This part carries a floor lamp's head and slides up and down through a clamping sleeve. It also leads the cord up to the socket.

- The sleeve and its nut take up 102 mm of length and have 12 mm bores. Two nylon bushes in them will be moulded to suit the diameter you choose.
- Travel: at least 400 mm between a stop at each end.
- Lower stop: a tip 14 mm long, tapped 1/8 IP (10.3 mm, 27 threads an inch) right through. A cord grommet takes the lowest 4.8 mm of that thread.
- Upper end, also 1/8 IP: a collar 14 mm high, which is the other stop, then a plate 1.9 mm thick, then a socket whose thread is 9 mm deep. The collar must seat firmly.
- Cord: 6.4 mm across.
- Load: 62 N along the axis. As it encloses the cord, it must be earthed through the socket.
- Visible, dark bronze, must not rust; 10,000 a year.

Two sizes close in on the tube: a 6.4 mm cord inside and 12 mm bores outside. Drawn brass tube of 11.11 mm (7/16 in) with a 1.9 mm wall has a 7.3 mm bore, and passes the nut and sleeve with 0.4 mm a side. Brass doesn't rust, and is earthed through the socket's thread. The dark bronze is paint, which insulates, so the upper thread is masked when the tube is painted.

The wall is thick because of the threads. At the 9.1 mm relief behind each one, 0.9 mm of metal is left.

The plain length is 552 mm. Less 102 mm for sleeve and nut, that gives 450 mm of travel. The full diameter ends in a 0.4 mm shoulder at each thread, and the collar seats on the upper one.

The upper thread is 24.5 mm long, just short of the 24.9 mm stack, so the socket gets 8.6 mm of it. The lower is 9 mm, which with the grommet's 4.8 mm fits the 14 mm tip. Overall length is 585.5 mm. The tube is sawn, then both ends are turned. That alone would leave the bore with a sharp edge at each end, which can cut the cord, so both edges have a 0.3 mm chamfer.

The model, in OpenSCAD:

```openscad
/* Rod. */

$fn = 96;

PIPE_D = 10.3;
LAMP_PITCH = 0.94;
RELIEF_W = 2;
ROD_D = 11.112;
ROD_WALL = 1.9;
ROD_Z = 623;
ROD_THREAD = 24.5;
TIP_THREAD = 9;
ROD_RELIEF = 9.1;
BORE_EDGE = 0.3; // keeps the bore's mouths from cutting the cord
NECK_H = 14;
SADDLE_Z = 1198;
ROD_SHOULDER = SADDLE_Z - NECK_H - ROD_Z;

rod_l = ROD_SHOULDER + ROD_THREAD;
bore_r = ROD_D / 2 - ROD_WALL;
thread_edge = LAMP_PITCH * 0.6;

rotate_extrude()
    polygon([
        // tip thread
        [bore_r + BORE_EDGE, 0],
        [PIPE_D / 2 - thread_edge, 0],
        [PIPE_D / 2, thread_edge],
        [PIPE_D / 2, TIP_THREAD - RELIEF_W],
        [ROD_RELIEF / 2, TIP_THREAD - RELIEF_W],
        [ROD_RELIEF / 2, TIP_THREAD],

        // body
        [ROD_D / 2, TIP_THREAD],
        [ROD_D / 2, ROD_SHOULDER],

        // top thread, masked from the paint, to earth the rod through the socket
        [ROD_RELIEF / 2, ROD_SHOULDER],
        [ROD_RELIEF / 2, ROD_SHOULDER + RELIEF_W],
        [PIPE_D / 2, ROD_SHOULDER + RELIEF_W],
        [PIPE_D / 2, rod_l - thread_edge],
        [PIPE_D / 2 - thread_edge, rod_l],

        // the bore and its two mouths
        [bore_r + BORE_EDGE, rod_l],
        [bore_r, rod_l - BORE_EDGE],
        [bore_r, BORE_EDGE]
    ]);
```
